This gear links a drone's motor pinion to its propeller, and 120,000 are needed a year. Heights are from the top of the bearing carrier: the nylon pinion, 5.4 mm away, has 9 teeth of module 0.3, 20°, shift +0.3, at full form from 1.0 to 3.4; the steel shaft ends at 5.6 with a knurl 1.08 mm across over its last 4 mm. The propeller's hub starts at 6.8, and its socket is 3.16 mm across at the floor, at 11.8, with a flat 1.28 mm from the axis; a 1.2 mm tapping screw comes down through it, 3.8 mm past that floor. Screw posts stand 4.8 mm from the axis. The rotor needs three turns of the motor to one of its own, about 0.3 mm of end float, and up to 3.8 mN m.

A 3:1 ratio with 9 pinion teeth gives 27 here. A shift of −0.3 offsets the pinion's and keeps the centres at 5.4 mm. The tips reach 4.26 mm from the axis, inside the screw posts.

The teeth are 1.6 mm wide, from 1.6 to 3.2 mm up, all within the pinion's full form. The tooth force is 3.8 / 4.05 = 0.94 N at worst. Moulded acetal takes that and runs well on nylon.

Hub and propeller drive are one piece with the teeth. The 1.0 mm bore is pressed over the knurl until the shaft meets its floor, which leaves the underside 0.3 mm above the carrier: the end float.

Above 6.8 mm a spigot 3.1 mm across, with a flat 1.25 mm from the axis, fits the socket with 0.03 mm of play. The flat carries the torque, so the screw only holds the propeller down. Its pilot ends 1.9 mm short of the shaft's bore.

The model, in build123d:

```python
"""Rotor gear, at its height in the drone: the carrier's top, from which the brief counts, is at z = 22."""

import math
from build123d import *

DRAFT = 0.75
MODULE = 0.3
GEAR_TEETH = 27
SHIFT = 0.3
DEDENDUM = 1.35
BACKLASH = 0.09  # the mesh runs free with its centres 0.1 off either way
CARRIER_TOP = 22.0
SHAFT_TOP = 27.6
KNURL_BLANK = 1.0
END_FLOAT = 0.3  # what is left when the shaft's tip meets the floor of the gear's bore
GEAR_Z = 23.6
GEAR_W = 1.6
GEAR_HUB_D, SPIGOT_D, SPIGOT_FLAT, SPIGOT_TOP = 3.4, 3.1, 1.25, 33.8
HUB_BOTTOM = 28.8
HUB_WEB = 1.2
PILOT_D = 0.95
SCREW_L = 5


def polar(r, angle):
    return r * math.cos(math.radians(angle)), r * math.sin(math.radians(angle))


def peg(d, root, tip, draft=DRAFT):
    """A boss or core pin along z, d across at its tip and thicker toward its root."""
    length, plane = abs(tip - root), Plane((0, 0, root), x_dir=(1, 0, 0), z_dir=(0, 0, tip - root))
    if not draft:
        return Solid.make_cylinder(d / 2, length, plane)
    return Solid.make_cone(d / 2 + length * math.tan(math.radians(draft)), d / 2, length, plane)


def rib(x0, x1, y0, y1, root, tip, draft=DRAFT):
    """A rib or blade of steel along z, of these sizes at its tip and thicker toward its root."""
    grow = 2 * abs(tip - root) * math.tan(math.radians(draft))
    base = Face.make_rect(abs(x1 - x0) + grow, abs(y1 - y0) + grow, Plane(((x0 + x1) / 2, (y0 + y1) / 2, root), x_dir=(1, 0, 0), z_dir=(0, 0, tip - root)))
    return Solid.extrude_taper(base, (0, 0, tip - root), draft)


def pilot(mouth, tip):
    """For a screw whose point ends at tip: a lead-in, the bore, and a cone that leaves 0.5 under the point."""
    way = math.copysign(1, tip - mouth)
    return peg(PILOT_D, mouth, tip - way * 0.45, 0) + peg(PILOT_D, mouth, mouth + way * 0.2, 35) + peg(0.4, tip - way * 0.45, tip + way * 0.5, 16)


def gear_outline(teeth, shift, addendum):
    """Involute teeth, 20 degrees, the first on +x."""
    pitch = MODULE * teeth / 2
    base, tip, root = pitch * math.cos(math.radians(20)), pitch + MODULE * (addendum + shift), pitch - MODULE * (DEDENDUM - shift)
    involute = lambda r: math.tan(a := math.acos(min(base / r, 1))) - a
    thick = MODULE * (math.pi / 2 + 2 * shift * math.tan(math.radians(20))) - BACKLASH / 2
    half = lambda r: math.degrees(thick / (2 * pitch) + involute(pitch) - involute(r))
    radii = [root + (tip - root) * k / 4 for k in range(5)]
    with BuildSketch() as outline:
        with BuildLine():
            for k in range(teeth):
                a, step = 360 * k / teeth, 360 / teeth
                Spline([polar(r, a - half(r)) for r in radii])
                Line(polar(tip, a - half(tip)), polar(tip, a + half(tip)))
                Spline([polar(r, a + half(r)) for r in radii])
                Line(polar(root, a + half(root)), polar(root, a + step - half(root)))
        make_face()
    return outline.face()


def spigot(play):
    """The flatted end of the rotor gear, which drives the propeller."""
    with BuildPart() as end:
        add(peg(SPIGOT_D + 2 * play, HUB_BOTTOM, SPIGOT_TOP, 0.5))
        add(rib(-3, 3, -3, SPIGOT_FLAT + play, HUB_BOTTOM, SPIGOT_TOP, 0.5), mode=Mode.INTERSECT)
    return end.part


under = CARRIER_TOP + END_FLOAT
with BuildPart() as gear:
    extrude(Pos(0, 0, GEAR_Z) * gear_outline(GEAR_TEETH, -SHIFT, 1), GEAR_W, dir=(0, 0, 1))
    add([peg(GEAR_HUB_D, GEAR_Z, HUB_BOTTOM, 0.5), peg(GEAR_HUB_D - 0.4, GEAR_Z, under), spigot(0)])
    chamfer(gear.edges().group_by(Axis.Z)[-1], 0.2)
    add([peg(KNURL_BLANK, under, SHAFT_TOP, 0), peg(KNURL_BLANK, under, under + 0.3, 35)], mode=Mode.SUBTRACT)
    add(pilot(SPIGOT_TOP, SPIGOT_TOP + HUB_WEB - SCREW_L), mode=Mode.SUBTRACT)

result = gear.part
```
